A floor robot with a water tank at its rear tips back when full. About 150 g must sit over its front caster. The weight may be divided into up to four equal pieces; design the piece. Origin: the caster's vertical stem; x rearward, heights from the floor.
- Seat: two screw bosses at x ±12.5, y 0, top at 40, for 2.6 mm screws. Four ribs, 1.4 x 6, at x ±11, y ±13 also end at 40 and keep the weight from rocking.
- The stem's guide, 8 across, rises through the seat to 42.5. On it lies a clip 7.3 wide, from y -3 to 16.4, with a screw head at y 13. The stem ends at 47.
- Battery well: wall at x 21.9.
- Circuit board overhead at 56; screw heads need 2.2 below it. Two of the board's bosses, 6 across, stand at x 7, y ±26.
- Damp air from the mop.
- 240,000 pieces a year if it is divided into four.

Steel packs 150 g into the space cheaply, and galvanised strip resists the damp without a coating step. One block would have to be about 12 mm thick, and a press cannot pierce a 3.2 mm hole through that. So I divide it into four plates of 3 mm, each blanked and pierced in one stroke.

A plate is 41 x 44 mm, which leaves 1.4 mm to the battery well and 1 mm to each of the board's bosses. A slot 9 wide and 22 long clears guide, clip and clip screw. That leaves about 1,586 mm², so 1,586 x 3 x 0.00785 = 37 g a plate and 149 g for four.

The stack reaches from 40 to 52, and the screw heads end at 54.2, under the board. Between slot and screw hole 6.4 mm of steel remains. All four plates are alike, so they cannot be stacked in a wrong order.

The model, in CadQuery:

```python
"""One plate of the counterweight. x and y count from the caster's stem; z = 0 is the plate's underside, which for the lowest plate lies 40 above the floor.
CASTER_X counts from the robot's middle, and cancels out."""

import cadquery as cq

SIDES = (-1, 1)
CASTER_X = -115
WEIGHT = (41, 44, 3)
WEIGHT_SCREWS = [(CASTER_X + way * 12.5, 0) for way in SIDES]
WEIGHT_SLOT = (-4.5, 4.5, -4.5, 17.5)  # about the stem: the caster's guide and its clip stand up into the plates

x0, x1, y0, y1 = WEIGHT_SLOT
thickness = WEIGHT[2]
screws = [(x - CASTER_X, y) for x, y in WEIGHT_SCREWS]
d = 3.2

slot = (
    cq.Workplane("XY")
    .center((x0 + x1) / 2, (y0 + y1) / 2)
    .rect(x1 - x0, y1 - y0)
    .extrude(thickness)
    .edges("|Z")
    .fillet(2)
)

result = (
    cq.Workplane("XY")
    .rect(*WEIGHT[:2])
    .extrude(thickness)
    .edges("|Z")
    .fillet(3)
    .cut(slot)
    .cut(cq.Workplane("XY").pushPoints(screws).circle(d / 2).extrude(thickness))
)
```
